- Last long link of a robot arm. It rolls about its own length and holds a bending wrist in a fork.
- Datum: where the roll axis (x, rearward) crosses the bend axis (y).
- Roll gear: face at x 142, 68 mm spigot, eight M4 on 83 mm. From x 130 back, the link turns inside a 92 mm bore.
- Bend gear: 52 mm body, face at y 36, eight M3 on 59 mm.
- Opposite it, a hollow trunnion: 38 mm pilot, face at y −34.5, four M3 on 45 mm.
- Wrist between them: 55 mm wide, radius 29, with a 55 mm round nose; bends ±130°.
- Inside: a 38 mm square motor at x 70, its plate on the y 36 face, and wires and hoses. Behind its 5 mm flange the motor's corners are cut off, to 38.4 mm across.
- On the sides: two moulded covers, one on a face at y −40 with eight M3, one on the y 36 face with six M3.
- On top: a 28 mm square socket and six M8 hose unions.
- Tool 7 kg; peak torques 50 N m roll, 29 N m bend.
- 800 a year.

The link is a hollow box with a fork at one end and a round neck at the other. Sand-cast A356 with a core gives that in one piece, and 800 a year suits it.

In the neck, strength is not the problem. With the tool stretched out, about 20 N m act on a neck of 91 mm outside and 68 inside, which is under 1 MPa. The box's top and bottom walls of about 5.5 mm follow from casting and stiffness. The web between wrist and motor is only 3.5 mm thick, close to the least that sand casting fills.

Clearances set the shape:

- The neck is milled to 91 mm, 0.5 mm clear in its bore.
- The fork's inner faces are milled 57 mm apart, 1 mm clear of the wrist on each side. Further in they are cast back to 60 mm, where no cutter needs to go.
- Two scoops of 29 mm radius in the crotch let the wrist's nose swing to ±130°. A motor with full corners would foul their walls.

Both sides are open and milled flat for covers, so motor, gear and wires can be reached. A raised pad on top gives the socket and unions a flat face and thread depth. Reamed 4 mm holes take a pin that finds the zero of both joints.

The part in CadQuery (millimetres):

```python
"""Forearm."""

import math
import cadquery as cq

UP = (0, 0, 1)
NEAR = (0, -1, 0)
FAR = (0, 1, 0)
FRONT = (-1, 0, 0)
REAR = (1, 0, 0)


def ring(pcd, count, start=0.0):
    """Points on a bolt circle."""
    return [(pcd / 2 * math.cos(a), pcd / 2 * math.sin(a)) for a in (math.radians(start + 360 * k / count) for k in range(count))]


def corners(u, v):
    return [(u, v), (-u, v), (-u, -v), (u, -v)]


def about(centre, points):
    return [(centre[0] + u, centre[1] + v) for u, v in points]


def on_x(x, points):
    return [(x, y, z) for y, z in points]


def on_y(y, points):
    return [(x, y, z) for x, z in points]


def on_z(z, points):
    return [(x, y, z) for x, y in points]


def pitch_radius(teeth):
    return teeth * BELT_PITCH / (2 * math.pi)


def centres(length, driver, driven):
    """Centre distance that a stock belt gives on its two pulleys."""
    free = length - BELT_PITCH * (driver + driven) / 2
    return (free + math.sqrt(free ** 2 - 8 * (pitch_radius(driven) - pitch_radius(driver)) ** 2)) / 4


PITCH = {3: 0.5, 4: 0.7, 8: 1.25}
DRILL_POINT = 140
TAP_RUNOUT = 2.5
LEAD_IN = 0.5
STOCK = 2
CENTRE = [(0, 0)]
FOREARM = 295
LIMITS = dict(J5=(-130, 130))
SIZE_20 = dict(d=90, length=35, pcd=83, spigot=68)  # ordered with a wide hollow shaft
BELT_PITCH = 5
BELTS = dict(J5=(220, 16, 16))
WRIST_TRUNNION = dict(flange=52, pcd=45, pilot=38)
ZERO_PIN = 4
J4_ZERO = -159
J5_ZERO = (-33, 0)
GATE_RELIEF, GATE_CORNER, GATE_DEPTH = (4, 11), 1.6, 0.8  # under each moulding's gate

ELBOW_NOSE = -165
J4_HUB = -118
FORE_END, NECK_END = FOREARM + ELBOW_NOSE - 1.5, FOREARM + J4_HUB - SIZE_20["length"]
FORE_SIDE = [(0, 0, 40), (FORE_END - 4, -43, 4), (FORE_END - 4, 43, 4)]
FORE_NEAR, FORE_FAR, FORE_GAP, FORE_WALL, FORE_NOSE = 40, 36, 28.5, 4.5, 34
NECK_D, FORK_LAND, FORK_RELIEF, FORK_RAKE, FORK_SCOOP = SIZE_20["d"] + 1, 32, 30, 30, 29
FORE_PAD, USER_SOCKET, AIR_PORTS, NIPPLE = 47.5, (101, 0), [(x, y) for y in (-21, 21) for x in (84, 95, 106)], (123, 0)
USER_SCREWS, FORE_STUD = about(USER_SOCKET, corners(10.5, 10.5)), (34, 33, 41.5)
WRIST_TRUNNION_FACE = -34.5
FORE_TIE = (42, -37, -8)
TOOL_SOCKET = (112, 0)
J5_MOTOR = (centres(*BELTS["J5"]), 0)
J5_EARS = [(62, 27), (62, -27), (98, 0)]
J5_GEAR = dict(body=52, pcd=59)
FORK_COVER_SCREWS = [(x, s * z) for x, z in ((121, 40.5), (55, 36), (17, 27), (-23, 21)) for s in (1, -1)]
FORK_BELT_COVER_SCREWS = [(x, s * z) for x, z in ((115, 40), (74, 38), (22, 35)) for s in (1, -1)]


def facing(up, origin=(0, 0, 0)):
    """The plane at origin that looks along up; its x follows the piece's x, or y where up leans along x."""
    return cq.Plane(origin=origin, xDir=(0, 1, 0) if up[0] else (1, 0, 0), normal=up)


def placed(body, up, points):
    """Copies of the body that stand on the points along up."""
    return cq.Workplane().newObject([body.val().moved(cq.Location(facing(up, p))) for p in points])


def outline(y, circles, inset=0.0, least=1.5):
    """The side view's wire at y, of tangents and arcs round the circles, drawn in by inset; corners keep the least radius."""
    normals = []
    for (u0, v0, r0), (u1, v1, r1) in zip(circles, circles[1:] + circles[:1]):
        normals.append(math.atan2(v1 - v0, u1 - u0) - math.acos((r0 - r1) / math.hypot(u1 - u0, v1 - v0)))
    wire = cq.Workplane("XZ", origin=(0, y, 0))
    for k, (u, v, r) in enumerate(circles):
        start = normals[k - 1]
        sweep = (normals[k] - start) % math.tau
        radius = max(r - inset, least)
        shift = (r - inset - radius) / math.cos(sweep / 2)
        u, v = u + shift * math.cos(start + sweep / 2), v + shift * math.sin(start + sweep / 2)
        first, middle, last = [(u + radius * math.cos(start + sweep * t), v + radius * math.sin(start + sweep * t)) for t in (0, 0.5, 1)]
        wire = wire.lineTo(*first) if k else wire.moveTo(*first)
        wire = wire.threePointArc(middle, last)
    return wire.close()


def turned(profile):
    """A solid of revolution about z from (radius, z) corners."""
    return cq.Workplane("XZ").polyline(profile).close().revolve(360, (0, 0, 0), (0, 1, 0))


def boss(up, point, d, height):
    """A cylinder that rises from the point along up."""
    return cq.Workplane(facing(up, point)).circle(d / 2).extrude(height)


def pad(up, point, width, height, radius, rise):
    """A block with round corners that rises from the point along up."""
    sketch = cq.Sketch().rect(width, height)
    if radius:
        sketch = sketch.vertices().fillet(radius).reset()
    return cq.Workplane(facing(up, point)).placeSketch(sketch).extrude(rise)


def flat(up, at, width, height, radius, rise):
    """The room over a face: all is cleared to "rise" above it."""
    return pad(up, at, width, height, radius, rise + 0.5)


def bore(up, at, d, depth, fit=False):
    """The room that bores take; fit: H7, with a lead-in."""
    r = d / 2
    mouth = [(r + LEAD_IN + 0.5, 0.5), (r, -LEAD_IN)] if fit else [(r, 0.5)]
    return placed(turned([(0, 0.5), *mouth, (r, -depth), (0, -depth)]), up, at)


def drilled(d, depth, kind):
    """Diameter and full depth of the drill that starts a hole."""
    if kind == "tap":
        return round(d - PITCH[d] + 0.001, 1), depth + TAP_RUNOUT * PITCH[d]
    if kind == "ream":
        return round(d - 0.2, 1), depth + 1
    return d, depth


def holes(up, at, d, depth, kind="drill"):
    """The room that holes take; kind: drill, tap or ream."""
    r = d / 2
    drill, full = drilled(d, depth, kind)
    mouth = [(r, 0.5)] if kind == "drill" else [(r, 0.5), (r, -depth), (drill / 2, -depth)]
    point = drill / 2 / math.tan(math.radians(DRILL_POINT / 2))
    return placed(turned([(0, 0.5), *mouth, (drill / 2, -full), (0, -full - point)]), up, at)


def wrist_gap(wall=0):
    """The wedge in which the wrist swings, with a scoop for its nose at each end of J5."""
    nose, rake = FORE_NOSE + wall / math.cos(math.radians(FORK_RAKE)), 60 * math.tan(math.radians(FORK_RAKE))
    gap = (
        cq.Workplane("XZ")
        .polyline([(-60, -60), (nose + rake, -60), (nose, 0), (nose + rake, 60), (-60, 60)])
        .close()
        .extrude(FORK_RELIEF + wall, both=True)
    )
    for end in LIMITS["J5"]:
        way = (-math.cos(math.radians(end)), 0, -math.sin(math.radians(end)))
        gap = gap.union(boss(way, (0, 0, 0), 2 * (FORK_SCOOP + wall), 110))
    return gap


def forearm_skin():
    raw = [(x + STOCK * (x > 0), z, r) for x, z, r in FORE_SIDE]
    sections = [outline(y, raw, inset).val() for y, inset in ((-FORE_NEAR - STOCK, 0.3), (-2, -0.4), (FORE_FAR + STOCK, 0.3))]
    gap = wrist_gap()
    for up in (NEAR, FAR):
        gap = gap.cut(pad(up, (FORK_LAND - 50, up[1] * (FORE_GAP - STOCK), 0), 100, 130, 0, 10))
    r, length = NECK_D / 2 + STOCK, NECK_END + STOCK - FORE_END
    neck = turned([(0, -1.5), (r - 3, -1.5), (r, 1.5), (r, length), (0, length)])
    return (
        cq.Workplane(obj=cq.Solid.makeLoft(sections, True))
        .cut(gap)
        .union(placed(neck, REAR, [(FORE_END, 0, 0)]))
        .union(pad(UP, (102, 0, 40), 50, 56, 5, FORE_PAD + STOCK - 40))
    )


def forearm_room():
    """: room for the J5 motor and the ends of wires and hoses."""
    return (
        outline(FORE_GAP, FORE_SIDE, FORE_WALL + 1, 4)
        .extrude(FORE_GAP + 31)
        .cut(wrist_gap(FORE_WALL - 1))
        .union(boss(REAR, (FORE_END - 15, 0, 0), 56, 45))
        .union(pad(NEAR, (83, -25, 0), 67, 54, 9, 35))
        .union(pad(FAR, (J5_MOTOR[0], 20, 0), 38, 37, 5, 35))
        .union(boss(NEAR, (0, -20, 0), WRIST_TRUNNION["pilot"] - 2 * STOCK, 40))
        .union(boss(FAR, (0, 20, 0), J5_GEAR["body"] - 2 * STOCK, 35))
    )


blank = forearm_skin().cut(forearm_room())

# belt side
piece = (
    blank
    .cut(flat(FAR, (45, FORE_FAR, 0), 2 * (FORE_END - 45) + 1, 130, 11, STOCK))  # belt cover face
    .cut(flat(FAR, (-25, FORE_FAR, 0), 50, 90, 11, STOCK))  # nose of that face
    .cut(flat(FAR, (FORE_END + 0.5 - 11, FORE_FAR, 0), 22, 90, 10.5, NECK_D / 2 + STOCK - FORE_FAR))  # front of the neck
    .cut(bore(FAR, on_y(FORE_FAR, CENTRE), J5_GEAR["body"], 8.5, True))  # J5 gear seat
    .cut(flat(FAR, (J5_MOTOR[0], 27, 0), 42, 41, 4.5, 9))  # motor window
    .cut(holes(FAR, on_y(FORE_FAR, ring(J5_GEAR["pcd"], 8, 22.5)), 3, 8.5, "tap"))  # J5 gear screws
    .cut(holes(FAR, on_y(FORE_FAR, J5_EARS), 4, 9.5, "tap"))  # motor plate screws
    .cut(holes(FAR, on_y(FORE_FAR, [TOOL_SOCKET]), 10, 9))  # way to the tool socket
    .cut(holes(FAR, [(FOREARM + J4_ZERO, NECK_D / 2, 0)], ZERO_PIN, 5, "ream"))  # J4 zero pin
    .cut(holes(FAR, on_y(FORE_FAR, FORK_BELT_COVER_SCREWS), 3, 9, "tap"))  # belt cover screws
    .cut(flat(FAR, (FORE_END - 1.8, FORE_FAR - GATE_DEPTH, 0), *GATE_RELIEF, GATE_CORNER, GATE_DEPTH))  # gate relief
)

# trunnion side
piece = (
    piece
    .cut(flat(NEAR, (45, -FORE_NEAR, 0), 2 * (FORE_END - 45) + 1, 130, 11, STOCK))  # cover face
    .cut(flat(NEAR, (-25, -FORE_NEAR, 0), 50, 90, 11, STOCK))  # nose of that face
    .cut(flat(NEAR, (FORE_END + 0.5 - 11, -FORE_NEAR, 0), 22, 90, 10.5, NECK_D / 2 + STOCK - FORE_NEAR))  # front of the neck
    .cut(flat(NEAR, (FORE_END - 1.8, GATE_DEPTH - FORE_NEAR, 0), *GATE_RELIEF, GATE_CORNER, GATE_DEPTH))  # gate relief
    .cut(bore(NEAR, on_y(-FORE_NEAR, CENTRE), WRIST_TRUNNION["flange"] + 1.5, FORE_NEAR + WRIST_TRUNNION_FACE))  # trunnion recess
    .cut(bore(NEAR, on_y(WRIST_TRUNNION_FACE, CENTRE), WRIST_TRUNNION["pilot"], 7, True))  # trunnion seat
    .cut(holes(NEAR, on_y(WRIST_TRUNNION_FACE, ring(WRIST_TRUNNION["pcd"], 4, 45)), 3, 7, "tap"))  # trunnion screws
    .cut(holes(NEAR, on_y(-FORE_NEAR, FORK_COVER_SCREWS), 3, 10.5, "tap"))  # cover screws
    .cut(bore(NEAR, [(FORE_TIE[0], -FORE_NEAR, FORE_TIE[2])], 19, FORE_NEAR + FORE_TIE[1]))  # tie mount seat
    .cut(holes(NEAR, [FORE_TIE], 3, 6.5, "tap"))  # tie mount
    .cut(holes(NEAR, on_y(-FORE_NEAR, [J5_ZERO]), ZERO_PIN, 12.5, "ream"))  # J5 zero pin
)

# neck and fork
neck_ring = cq.Workplane(facing(REAR, (FORE_END, 0, 0))).circle(130 / 2).circle(NECK_D / 2).extrude(NECK_END - FORE_END + 0.5)
piece = (
    piece
    .cut(flat(REAR, (NECK_END, 0, 0), 110, 110, 0, STOCK))  # J4 flange face
    .cut(neck_ring)
    .cut(bore(REAR, on_x(NECK_END, CENTRE), SIZE_20["spigot"], 10, True))  # J4 pilot
    .cut(holes(REAR, on_x(NECK_END, ring(SIZE_20["pcd"], 8, 22.5)), 4, 9, "tap"))  # J4 flange screws
    .cut(flat(FRONT, (FORK_LAND + 1, 0, 0), 2 * FORE_GAP, 110, 10.5, FORK_LAND + 43))  # inside of the fork
)

# top
result = (
    piece
    .cut(flat(UP, (104, 0, FORE_PAD), 60, 70, 0, STOCK))  # socket pad
    .cut(bore(UP, on_z(FORE_PAD, [USER_SOCKET]), 18, 11))  # user socket
    .cut(holes(UP, on_z(FORE_PAD, [*USER_SCREWS, NIPPLE]), 3, 9.5, "tap"))  # socket screws and plug
    .cut(holes(UP, on_z(FORE_PAD, AIR_PORTS), 8, 11, "tap"))  # air ports
    .cut(bore(UP, [(*FORE_STUD[:2], FORE_STUD[2] + 1)], 6.5, 1))  # seat for a cable clip's screw
    .cut(holes(UP, [FORE_STUD], 3, 7, "tap"))  # clip screw
)
```
